Through a robot's forearm a hollow shaft must carry up to 30 Nm at 2400 rpm from a belt pulley to a reducer. Forward from the rear face of its ball bearing (50 x 72 x 12 mm), the pulley's hub lies from −24 to 0, an oil seal for 50 mm runs at 988 to 996, and the reducer's 50 mm input bore from 1043 to 1140 mm. A second, 30 mm shaft turns inside at its own speed in needle cups of 37 mm outside diameter and 12 mm width; its belt pulls it sideways with 790 N at −92 mm, and the reducer's oil must not creep between the two. The bearing must also locate the shaft lengthways. 300 a year.

Nesting sets the size here, not torque: between 50 and 37 mm diameter, 30 Nm make under 2 MPa. Heat-treated 42CrMo4 tube is sawn to 1157 mm and ground to one diameter throughout, which suits bearing, seal and reducer alike in size. In hardness it fails the oil seal: the lip runs at 6.3 m/s and needs about 55 HRC, and heat-treated 42CrMo4 has only some 30. Before grinding, the tube must be induction-hardened to 55 HRC from 980 to 1004 mm ahead of the bearing's rear face.

Without a shoulder, the bearing's inner ring is held between the pulley and a snap ring, whose groove lies just ahead of it.

The bore is opened to 37 mm only where something sits. At the rear that is 150 mm deep, for two needle cups 138 mm apart: as a pair they hold the inner shaft straight against its overhung belt, which one cup couldn't. In front there is room for one cup and a 4 mm sealing ring.

Flat keys, 8 x 5 mm, drive at both ends. Their 3 mm deep seats leave 3.5 mm of wall above the cups.

CAD program (FreeCAD, mm):

```python
"""A4 shaft, forward along z; z = 0 lies 58 mm ahead of the bearing's rear face."""

import FreeCAD as App
import Part
from FreeCAD import Vector

A4_TUBE = dict(d=50, bore=37, drawn=36.5, start=-82, end=1075, keys=(-70, 1000), seal=4, seat=150)  # a needle cup at each end of the rear seat holds the inner shaft straight under its belt, and keeps it from whirling
A4_BEARING = -58  # its outer ring lies between a shoulder and a screwed plate, its inner ring between the pulley and a snap ring
SNAP_RING = dict(groove=47.5, w=3, wire=2.5)
SNUG = 0.011  # the wrist shafts are ground to m5 for their ball bearings


def turned(profile):
    """A profile of (r, z) corners revolved about the z axis."""
    points = [Vector(r, 0, z) for r, z in profile]
    section = Part.Face(Part.makePolygon(points + points[:1]))
    return section.revolve(Vector(0, 0, 0), Vector(0, 0, 1), 360)


def key_size(d):
    """Width, height and length of the DIN 6885 key for a wrist shaft; its seat is 3 deep."""
    return (5, 5, 20) if d < 20 else (8, 5, 18)


def keyseat(d, z):
    w, _, length = key_size(d)
    x, r = d / 2 - 3, w / 2
    low, high = z - (length - w) / 2, z + (length - w) / 2
    outline = Part.Wire([
        Part.Arc(Vector(x, -r, low), Vector(x, 0, low - r), Vector(x, r, low)).toShape(),
        Part.LineSegment(Vector(x, r, low), Vector(x, r, high)).toShape(),
        Part.Arc(Vector(x, r, high), Vector(x, 0, high + r), Vector(x, -r, high)).toShape(),
        Part.LineSegment(Vector(x, -r, high), Vector(x, -r, low)).toShape(),
    ])
    return Part.Face(outline).extrude(Vector(d - x, 0, 0))


def make_long_shaft(d, bore, drawn, start, end, keys, seal, seat):
    r, edge = (d + SNUG) / 2, 0.3
    # needle cups sit in both ends, and a seal in front
    shaft = turned([
        (bore / 2, start),
        (r - edge, start),
        (r, start + edge),
        (r, end - edge),
        (r - edge, end),
        (bore / 2, end),
        (bore / 2, end - 12 - seal),
        (drawn / 2, end - 12 - seal),
        (drawn / 2, start + seat),
        (bore / 2, start + seat),
    ])
    return shaft.cut([keyseat(d, z) for z in keys])


A4_RING_AT = A4_BEARING + 12 + SNAP_RING["wire"] / 2

groove = Part.makeTorus((SNAP_RING["groove"] + SNAP_RING["w"]) / 2, SNAP_RING["w"] / 2, Vector(0, 0, A4_RING_AT))

result = make_long_shaft(**A4_TUBE).cut(groove)
Part.show(result)
```
